Long rails hang under the beams of a machine's roof, and cross them at right angles. At each crossing, this part ties the rail to the beam.

- The rail is 32 mm wide. Its flat top lies 5 mm below the beam's underside and has two M3 threads, 6 mm deep, 11 mm each side of the rail's middle, in line with the beam.
- The beam is 25 mm wide. A slot along the middle of its underside holds M5 nuts, which can stand anywhere along it.
- The rail is fitted to this part first. The pair is then lifted to the beam and screwed on from below, past the rail's sides.
- Load, with a robot leg pulling on the rail: up to 130 N.
- Indoors, dry. Ten are needed a year.

The gap between rail and beam is 5 mm, so a flat 5 mm plate fills it and needs no bending. Laser cutting gives the outline without tooling; the countersinks are drilled after.

The plate is 25 mm wide, like the beam, and 70 mm long. Two M3 screws go down into the rail. They are countersunk, since the beam lies flat on that face.

The M5 holes are mine to place. At 28 mm from the middle, a 9.5 mm screw head clears the rail's side by 28 - 4.75 - 16 = 7.25 mm, room enough for a key.

Strength is no issue in 6061. Half the load, 65 N, on a 17 mm lever gives 1,105 N mm at the countersunk hole, and 6 x 1105 / (18.2 x 5²) = 15 MPa.

CAD program (build123d, mm):

```python
"""Hanger. Ties the rail's top, z = 0, to a roof bearer."""

from build123d import *

SIDES = (-1, 1)
TOP = (Align.CENTER, Align.CENTER, Align.MAX)
MODULE = 25
HANGER_L, HANGER_R, HANGER_SCREW_Y = 70, 2, 28
HANGER_RAIL_Y = 11
M3_COUNTERSINK = 6.8
SADDLE_WEB = 5
M3_CLEAR = 3.4
M5_CLEAR = 5.5


def bore(d, depth):
    Cylinder(d / 2, depth, align=TOP, mode=Mode.SUBTRACT)


with BuildPart() as part:
    with BuildSketch():
        RectangleRounded(MODULE, HANGER_L, HANGER_R)
    extrude(amount=SADDLE_WEB)
    with Locations(*[(0, s * HANGER_SCREW_Y, SADDLE_WEB) for s in SIDES]):
        bore(M5_CLEAR, SADDLE_WEB)
    with Locations(*[(0, s * HANGER_RAIL_Y, SADDLE_WEB) for s in SIDES]):
        CounterSinkHole(M3_CLEAR / 2, M3_COUNTERSINK / 2, SADDLE_WEB, 90)

result = part.part
```
